In a small ultrasonic sample vessel, liquid is driven out near the bottom, cools in side tubes and returns higher up. Design one such side tube; we use 4,500 a year.

Datum: the vessel's axis and the mat it stands on. The vessel is borosilicate 3.3, with stubs 9 mm in diameter and 1.2 mm in wall. The upper stub ends 17.5 mm from the axis and 40.5 mm up, pointing level outwards. The lower one ends 14.4 mm out and 4.8 mm up, pointing outwards and 10° down.

The side tubes are also the vessel's feet, so each must just touch the mat. Vessel and sample together weigh about 0.6 N. Everything is autoclaved at 121 °C and wiped with 70% ethanol, and no joint may leak or trap sample.

The tube must fuse to the stubs without a seal, so it is the same borosilicate glass, 9 mm with a 1.2 mm wall. A different glass would shrink differently and crack at the joint. The bore runs on at 6.6 mm, with no step to trap sample.

One arc joins both stubs in line: 18 mm centreline radius through 190°, centred 17.5 mm from the axis and 22.5 mm up. A single bend of twice the tube's diameter is gentle enough to keep the bore open, and has no straight pieces to align.

The arc's lowest point lies at 22.5 - 18 - 4.5 = 0 mm, so the loop touches the mat and serves as a foot. Its length is 60 mm, which holds about 2 ml and gives the liquid some 1,700 mm² of outer surface to cool through. Once the side tubes are fused to the stubs, the whole vessel is annealed to take out the stress of both bending and fusing; annealing the bent tube alone would leave the joints stressed, and they could crack in the autoclave.

CAD program (CadQuery, mm):

```python
"""Cell loop."""

import cadquery as cq

LOOP_D = 9
LOOP_WALL = 1.2
LOOP_R = 18
LOOP_OUT = 17.5
LOOP_RISE = 10
LOOP_Z = LOOP_R + LOOP_D / 2

loop = (
    cq.Workplane("YZ", origin=(LOOP_OUT, 0, LOOP_Z))
    .moveTo(0, LOOP_R)
    .circle(LOOP_D / 2)
    .circle(LOOP_D / 2 - LOOP_WALL)
    .revolve(180 + LOOP_RISE, (0, 0, 0), (1, 0, 0))
)

result = loop
```
